Under the shaking tray of a parts feeder sits a board of white LEDs. A camera above needs an even glow, not dots. Please design the sheet that spreads the light and keeps dirt off the electronics.

Measure from the housing's centre. The housing has a recess of 200 x 294 mm with 12 mm corner radii, 3 mm deep, around an opening of 194 x 288 mm. Nothing may stand above the recess except low screw heads, because the tray comes down to 2.4 mm over the pillars named below, and to about 1.2 mm at its ends when it rocks by 2.4 degrees.

Four pillars with M3 threads stand level with the ledge at x = ±28, y = ±132. Four springs, 14 mm in diameter, pass through at x = ±60, y = ±128 and must not rub. The tray's clear window is 180 x 240 mm.

The LEDs may warm the sheet by 20 °C. Yearly need: 100.

I choose white acrylic, 3 mm thick: it scatters light, and it fills the recess flush. At this volume it is laser-cut, which also leaves clean edges.

The sheet measures 199 x 293 mm, so it has 0.5 mm of room all round. Warmed by 20 °C, acrylic grows by about 293 x 0.00007 x 20 = 0.4 mm over its length, less than the 1 mm there. Centred, it still rests on 2.5 mm of ledge.

The four screw holes are 3.4 mm and lie outside the tray's window, so the heads cast no shadow on the parts. The springs pass through 17 mm holes with 1.5 mm of air around them. These gaps stay open to fine dust, which is the price of letting the springs through.

The part in CadQuery (millimetres):

```python
"""Diffuser."""

import cadquery as cq

CLEAR = {3: 3.4, 4: 4.5, 5: 5.5, 6: 6.6, 8: 9.0}
CORNER_R = 15
FEEDER_L = 206
FEEDER_W = 300
COIL_X, COIL_Y = 60, 128
COILS = [(a * COIL_X, b * COIL_Y) for a in (-1, 1) for b in (-1, 1)]
DIFFUSER_T, DIFFUSER_LIP, DIFFUSER_PLAY, SPRING_HOLE = 3, 3, 0.5, 17  # it closes the housing, on a ledge
DIFFUSER_HOLES = [(x, y) for x in (-28, 28) for y in (-132, 132)]  # outside the lit window

inset = DIFFUSER_LIP + DIFFUSER_PLAY
plate = (
    cq.Workplane("XY")
    .rect(FEEDER_L - 2 * inset, FEEDER_W - 2 * inset)
    .extrude(DIFFUSER_T)
    .edges("|Z")
    .fillet(CORNER_R - inset)
)
holes = (
    cq.Workplane("XY")
    .pushPoints(DIFFUSER_HOLES)
    .circle(CLEAR[3] / 2)
    .extrude(DIFFUSER_T)
)
spring_holes = (
    cq.Workplane("XY")
    .pushPoints(COILS)
    .circle(SPRING_HOLE / 2)
    .extrude(DIFFUSER_T)
)

result = plate.cut(holes).cut(spring_holes)
```
